A safety scanner juts from a truck's nose at shin height, where boots and dropped goods can hit it from above. It needs a roof. Distances run forward from the frame's front face.
- Scanner: 180 wide, rounded in front with radius 86, reaching 187 forward, its top 347 above the floor
- Bracket: mild steel, 188 wide, its two 4 mm sides end at a height of 358, from 12 to 110 forward
- Behind, a cover panel 3 thick, in a recess 218 wide
- Bumper face: comes back to 199 when fully pressed; an upright obstacle against it must touch nothing else
- Load: a foot, 800 N, at the front edge
- 150 a year

A flat plate on the bracket's upper edges does the job. I laser-cut it from S235, like the bracket, and weld the two together, so no screw heads stand over the scanner.

Its front edge is at 189 mm. That covers the scanner by 2 mm and stays 10 behind the pressed bumper. It is 200 mm wide, 10 more than the scanner on each side, and still passes into the panel's recess. The front corners have a radius of 95 and follow the scanner's curve. The rear edge starts at 12, with the bracket's sides, and so clears the panel.

The front 79 mm hang free. A foot there gives 800 N × 79 mm = 63 N m; in 6 mm plate about 197 wide that is 53 MPa. The underside stays 11 mm above the scanner.

The part in build123d (millimetres):

```python
"""Scanner roof. It stays 10 behind the face of the fully pressed bumper.

y = 0 is the frame's front face and forward is -y; z = 0 is the top of the bracket's sides, 358 above the floor.
"""

import math
from build123d import *

SCANNER_W = 180
SCANNER_L = 165


def outline(*points):
    """A face within corners (x, y) or (x, y, radius)."""
    spots, bits = [Vector(p[0], p[1]) for p in points], []
    for k, p in enumerate(points):
        here = spots[k]
        if len(p) < 3 or not p[2]:
            bits.append([here])
            continue
        back, on = (spots[k - 1] - here).normalized(), (spots[(k + 1) % len(spots)] - here).normalized()
        half = math.acos(back.dot(on)) / 2
        reach = p[2] / math.tan(half)
        bits.append([here + back * reach, here + (back + on).normalized() * (p[2] / math.sin(half) - p[2]), here + on * reach])
    edges = []
    for bit, following in zip(bits, bits[1:] + bits[:1]):
        if len(bit) == 3:
            edges.append(Edge.make_three_point_arc(*bit))
        if (following[0] - bit[-1]).length > 1e-6:
            edges.append(Edge.make_line(bit[-1], following[0]))
    face = Face(Wire(edges))
    return face if face.normal_at().Z > 0 else -face


half, front = SCANNER_W / 2 + 10, -SCANNER_L - 24
with BuildPart() as roof:
    extrude(outline((half, -12), (-half, -12), (-half, front, 95), (half, front, 95)), 6)

result = roof.part
```
